Three push buttons, a network socket and a charging socket must stay on a robot's chassis when its hood is lifted straight up. Design their carrier; 300 a year.

Take the origin at the bulkhead's front face, the hood wall's inner face and ground level:
- The hood's window runs from 14 to 106 mm before the bulkhead and from 156 to 222 mm high. Nothing may touch the wall. The underside of the hood's top is at 229 mm.
- A lamp strip 2 mm thick is stuck to the wall's inner face below the window, 127 to 149 mm high and from 38 mm before the bulkhead onward. It rises with the hood.
- The devices fit 22.3 mm holes and have nuts 25 mm across flats. Bezels measure 26 mm on the buttons, 27 mm on the network socket and 30 mm on the charging socket, which stands out furthest, by 8 mm.
- The bulkhead has M6 threads 31 and 57 mm in from the wall, 149 mm high. An edge guard for cables covers it from 175 mm upward.

People press and plug with up to 80 N. The hall is dry.

An angle does both jobs: one leg on the bulkhead, the other parallel to the hood's wall. It is laser-cut from 3 mm S235 and bent once.

The device face stands 11 mm inside the wall. The charging socket's 8 mm then leaves 3 mm to the wall, but only 1 mm to the lamp strip that rises past it. Lifted straight, the hood clears everything. A bend 1° too open would use up that millimetre at the socket, 60 mm out, so the bend may close by 1° but not open. The face reaches 110 mm forward and up to 226 mm, slightly beyond the window, so no edge shows.

The five holes lie in two rows, 30 mm apart along the row and 32 mm in height. That keeps the bezels of 27 and 30 mm clear of each other and leaves room for the nuts.

The leg on the bulkhead ends at 174 mm, just under the edge guard, so it is only 36 mm high. It is weakest at the nearer screw's hole, where 29.4 mm remain: 80 N on the furthest button, 90 mm out, gives 7,200 / 44 = 163 MPa, under S235's yield. Two 6.6 mm holes take the screws. The plate is powder coated.

CAD program (build123d, mm):

```python
"""Button plate. An angle on the front bulkhead; its buttons and sockets stay when the hood comes off.

Drawn in its place on the robot: x = 0 and y = 0 are the robot's middle, -y is forward, and z = 0 is the ground.
The bulkhead's front face is at y = -264, the hood wall's inner face at x = 319.
"""

import math
from build123d import *

PANEL_HOLE = 22.3
PANEL_SPOTS = [(-294, 206), (-324, 206), (-354, 206), (-354, 174), (-324, 174)]  # power, reset, brake release, network, charging (y, z)
PANEL_X, PANEL_WINDOW = 308, (-370, -278, 156, 222)  # they stand on the chassis, behind a window in the hood's right side
PANEL_Z, PANEL_LEG, BUTTON_PLATE_SCREWS = (138, 174, 226), 56, [(262, 149), (288, 149)]  # foot, top of the leg, top
PLATE_T = 6
THIN_T = 3
BULK_Y = 258
BULK_OUT = BULK_Y + PLATE_T
CLEAR = {3: 3.4, 4: 4.5, 5: 5.5, 6: 6.6, 8: 9}  # clearance holes, ISO 273


def holes(points, diameter):
    """Round holes in the open sketch."""
    with Locations(*points):
        Circle(diameter / 2, mode=Mode.SUBTRACT)


def rounded_outline(corners):
    """A polygon of (u, v) or (u, v, radius) corners, as a sketch."""
    turn = sum(a[0] * b[1] - b[0] * a[1] for a, b in zip(corners, corners[1:] + corners[:1]))
    with BuildSketch() as outline:
        Polygon(*[c[:2] for c in (corners if turn > 0 else corners[::-1])], align=None)
        for u, v, *radius in corners:
            if radius:
                fillet(outline.vertices().sort_by_distance((u, v, 0))[0], radius[0])
    return outline.sketch


def angle_section(t, reach, leg):
    """Section of a sheet bent at one thickness of radius: its heel at the origin, reach along u, leg along v."""
    u, v = math.copysign(t, reach), math.copysign(t, leg)
    return rounded_outline([(0, 0, 2 * t), (reach, 0), (reach, v), (u, v, t), (u, leg), (0, leg)])


(foot, knuckle, top), root = PANEL_Z, -BULK_OUT - 12
with BuildPart() as plate:
    extrude(Pos(PANEL_X, -BULK_OUT, foot) * angle_section(THIN_T, -PANEL_LEG, root + BULK_OUT), amount=knuckle - foot, dir=(0, 0, 1))
    with BuildSketch(Plane.YZ.offset(PANEL_X)):
        add(rounded_outline([(root, foot), (root, top, 4), (PANEL_WINDOW[0] - 4, top, 4), (PANEL_WINDOW[0] - 4, foot, 4)]))
        holes(PANEL_SPOTS, PANEL_HOLE)
    extrude(amount=-THIN_T)
    with Locations(*[Pos(x, -BULK_OUT, z) * Rot(-90, 0, 0) for x, z in BUTTON_PLATE_SCREWS]):
        Hole(CLEAR[6] / 2, THIN_T)

result = plate.part
```
